Coolant and chips strike the front of a spindle that turns at up to 6000 rpm. This ring turns with it, throws them off, and forms a labyrinth with the fixed cover behind. Distances run backward from the shoulder that the ring's front face meets.

- Spindle seat: 50 s6 (up to 50.06 mm), 4 mm long, with a 0.5 mm fillet at the shoulder. The ring goes on from the rear.
- Cover: flat face at 4.5 mm. From it a rim, 58.6 mm inside and 61.6 mm outside, stands forward to 2.5 mm.
- Running gap to the cover: 0.5 mm.
- A coolant tube passes outside; stay within 75 mm diameter.
- It must stay tight when 40 K warmer than at assembly, with no other load than its own spin.
- 600 a year.

Wet chips call for stainless steel, and 303 turns freely. Turned from tube, the ring gets its bore and face in one chucking, so it runs true.

Stainless grows more than the steel spindle: 5.5 × 10⁻⁶ × 50 × 40 = 0.011 mm over 40 K. An H7 bore on the s6 seat starts with more grip than that even at its loosest, and needs no screws.

The ring is 71 mm across and 4 mm thick. A groove from 57.6 to 62.6 mm, 2 mm deep, takes the cover's rim with 0.5 mm on each side and at its floor, and leaves 2 mm of metal in front. A 0.5 mm chamfer at the front of the bore clears the spindle's fillet, so the face seats flat.

CAD program (build123d, mm):

```python
"""Slinger. Z runs forward from its rear face; the front face, at z = 4, meets the spindle's shoulder."""

from build123d import *

EDGE = 0.5
FRONT_SEAL_OD = 58
BORE_LEAD = 0.6
RIM_BORE, RIM_D, RIM_L, MAZE_GAP = FRONT_SEAL_OD + BORE_LEAD, 61.6, 2, 0.5  # labyrinth: the rim runs in the slinger's groove
SLINGER_D = 71
SLINGER_T = 4
SLINGER_CHAMFER = 0.8
SLINGER_BORE = 50
UP = (Align.CENTER, Align.CENTER, Align.MIN)


def turned(*outline):
    """A solid of revolution about Z from (diameter, z) corners."""
    with BuildPart() as solid:
        with BuildSketch(Plane.XZ):
            with BuildLine():
                Polyline(*[(d / 2, z) for d, z in outline], close=True)
            make_face()
        revolve(axis=Axis.Z)
    return solid.part


def ring(bore, outside, z, length):
    return turned((bore, z), (outside, z), (outside, z + length), (bore, z + length))


with BuildPart() as slinger:
    Cylinder(SLINGER_D / 2, SLINGER_T, align=UP)
    chamfer(slinger.edges().sort_by(Axis.Z)[-1], SLINGER_CHAMFER)
    Hole(SLINGER_BORE / 2)
    chamfer(slinger.edges().group_by(Axis.Z)[-1].sort_by(SortBy.RADIUS)[0], EDGE)
    add(ring(RIM_BORE - 2 * MAZE_GAP, RIM_D + 2 * MAZE_GAP, 0, RIM_L), mode=Mode.SUBTRACT)

result = slinger.part
```
